Design the lower casing of a small suction fan. Datum: fan axis, glass at z=0, in mm.

The impeller is 62 across, fills z=20 to 32.3 and turns clockwise seen from above at 27,000 rpm. Air enters from below through its 26.5 mm collar. A cover with the motor closes your part at z=35 and follows your outline; a rim under it reaches 1.5 mm down inside your walls with 0.07 mm of play, and so centres the impeller.

Air comes up from a foam ring, 62 x 54.4, which lies on z=15 and must be pressed to 2 mm. The damp air must leave downward at (65.2,−53.8), through a port of 16.4 x 19.2 whose 1.5 mm foam gasket lies on z=19. None may reach the electrics around you. A battery fills x=−22 to 31, y=−71.5 to −41.5. The right track's gearbox fills x=58 to 77, y=−40.7 to −6.7; a boss on it reaches in to x=53.5 at y=−30.8 to −19.6, and its belt hood stands beyond x=77.

You hang on four rubber grommets, waist 5.5 mm and 2 mm long, at z=33 to 35: (−19,38.5), (26,36), (45.5,−20), (−19.5,−35.5). 60,000 a year.

One moulding can be both volute and exhaust duct, so the outgoing damp air meets no joint but the cover's and the port's. It is injection moulded in ABS with 2 mm walls. Volute and duct open upward, so a plain core forms them.

The volute starts at a radius of 32.5 mm, 1.5 mm off the impeller, and opens clockwise to 38.5 mm. From there the duct, 13 mm high inside, passes the battery's end and turns down through the floor at the port.

The floor's underside lies at z=20. That squeezes the port's gasket from 1.5 to 1 mm. A ring of 61 x 55.4 mm reaches down to z=17 and presses the inlet foam to its 2 mm. The inlet hole is 27.2 mm, which leaves about 0.35 mm round the impeller's collar, a gap of 29.5 mm². With about half of the fan's 4850 Pa across it, air passes at 64 m/s, and 0.65 x 29.5 mm² x 64 m/s = 1.2 l/s leaks back. That is a quarter of the fan's 4.6 l/s, so the gap must not grow.

Four lugs 2 mm thick take the grommets, and five small bosses take the cover's screws.

The port has its gasket, but the cover lies on a 2 mm face, with up to 75 mm between screws, and the air in the duct stands some 350 Pa above that around it. Dry, that joint would let damp air seep out to the electrics. So a 0.8 mm bead of MS-polymer sealant is laid all round that face, inside the screws, just before the cover goes on. Its section of 0.5 mm² fills the 2 mm wherever the gap is 0.25 mm or less, and the screws press out what is too much. Whoever opens the cover later must cut the bead and lay a new one. It must not be silicone, whose vapour fouls the brushes of the drive motors in the same shell.

The model, in CadQuery:

```python
"""Fan housing."""

from math import cos, radians, sin, sqrt
import cadquery as cq

WALL = 2
DRAFT = 1
FINE_DRAFT = 0.6  # inside of volute and duct
CORE_DRAFT = 0.55  # pilot holes of the cover's screws
SMALL_BOSS = 4.4
SMALL_PILOT = 1.7
FLOOR_TOP = 17
EYE_D = 24
EYE_GAP = 0.35
VOLUTE_R, TONGUE_X = 32.5, 24
DUCT = [(VOLUTE_R + 6, -22.5), (55.5, -43.2), (74, -43.2), (74, -64), (53, -64), (TONGUE_X, -28)]  # leads the damp air out of the housing, past the electrics
EXHAUST = (16.4, 19.2)
EXHAUST_AT = (65.2, -53.8)
FAN_Z, FAN_TOP = 20, 35
FAN_SCREWS = [(-19, 38.5), (26, 36), (45.5, -20), (-19.5, -35.5)]
MOUNT_D = 8
MOUNT_WAIST = 5.5
COVER_SCREWS = [(-37.2, 1.5), (5, 38.4), (41.7, 2), (3, -35.6), (70, -67.2)]


def polar(radius, angle):
    return radius * cos(radians(angle)), radius * sin(radians(angle))


def level(z):
    return cq.Workplane("XY", origin=(0, 0, z))


def volute(z0, z1, angle=0, grow=0):
    """Three arcs that open clockwise from the tongue, and the exhaust duct."""
    # the scroll runs on past the tongue and leaves its first arc along a tangent, inside the duct
    r, end = VOLUTE_R + grow, -40
    tangent_y = (r - (r + 6) * cos(radians(end))) / sin(radians(end))
    scroll = (
        level(z0)
        .moveTo(*polar(r, end))
        .threePointArc(polar(r, -70), (0, -r))
        .threePointArc((-r - 1.5, 1.5), (0, r + 3))
        .threePointArc(((r + 6) * sqrt(0.5), (r + 6) * sqrt(0.5) - 3), (r + 6, -3))
        .lineTo(r + 6, tangent_y)
        .close()
        .extrude(z1 - z0, taper=angle)
    )

    # the duct reaches up into the scroll, so that their walls meet sharply at the tongue
    top = -3.5
    points = [(VOLUTE_R + 6, top), *DUCT, (TONGUE_X, top)]
    wire = cq.Wire.makePolygon([(x, y, z0) for x, y in points], close=True)
    wire = wire.fillet2D(3, [v for v in wire.Vertices() if v.Center().y < top - 1])
    duct = level(z0).add(wire).toPending()
    if grow:
        duct = duct.offset2D(grow)
    return scroll.union(duct.extrude(z1 - z0, taper=angle))


def lug(x, y, width, z0, z1):
    """An ear that reaches in toward the volute."""
    return (
        cq.Workplane(cq.Plane(origin=(x, y, z0), xDir=(x, y, 0), normal=(0, 0, 1)))
        .center(-width / 3, 0)
        .slot2D(2 * width / 3 + width, width)
        .extrude(z1 - z0)
    )


flange = FAN_TOP - WALL

plate = volute(flange, FAN_TOP, grow=WALL)  # a bead of MS-polymer sealant on its top face seals the cover
for x, y in FAN_SCREWS:
    plate = plate.union(lug(x, y, MOUNT_D + 1, flange, FAN_TOP))
plate = plate.cut(level(flange).pushPoints(FAN_SCREWS).circle(MOUNT_WAIST / 2).extrude(WALL))

body = volute(flange, FAN_Z, DRAFT, WALL).union(plate)
body = body.union(level(FAN_TOP).pushPoints(COVER_SCREWS).circle((SMALL_BOSS + 0.4) / 2).extrude(-7, taper=DRAFT))
body = body.cut(volute(FAN_TOP, FAN_Z + WALL, FINE_DRAFT))
body = body.cut(level(FAN_TOP).pushPoints(COVER_SCREWS).circle(SMALL_PILOT / 2).extrude(-5.5, taper=CORE_DRAFT))

# presses the inlet gasket
rim = (
    level(FAN_Z).circle(61 / 2).extrude(FLOOR_TOP - FAN_Z, taper=DRAFT)
    .cut(level(FAN_Z).circle(55.4 / 2).extrude(FLOOR_TOP - FAN_Z, taper=-DRAFT))
)
body = body.union(rim)

depth = FAN_Z + WALL - FLOOR_TOP
eye = level(FLOOR_TOP).circle((EYE_D + 2.5 + 2 * EYE_GAP) / 2).extrude(depth)
exhaust = (
    level(FLOOR_TOP)
    .center(*EXHAUST_AT)
    .box(*EXHAUST, depth, centered=(True, True, False))
    .edges("|Z")
    .fillet(2.8)
)
result = body.cut(eye).cut(exhaust)
```
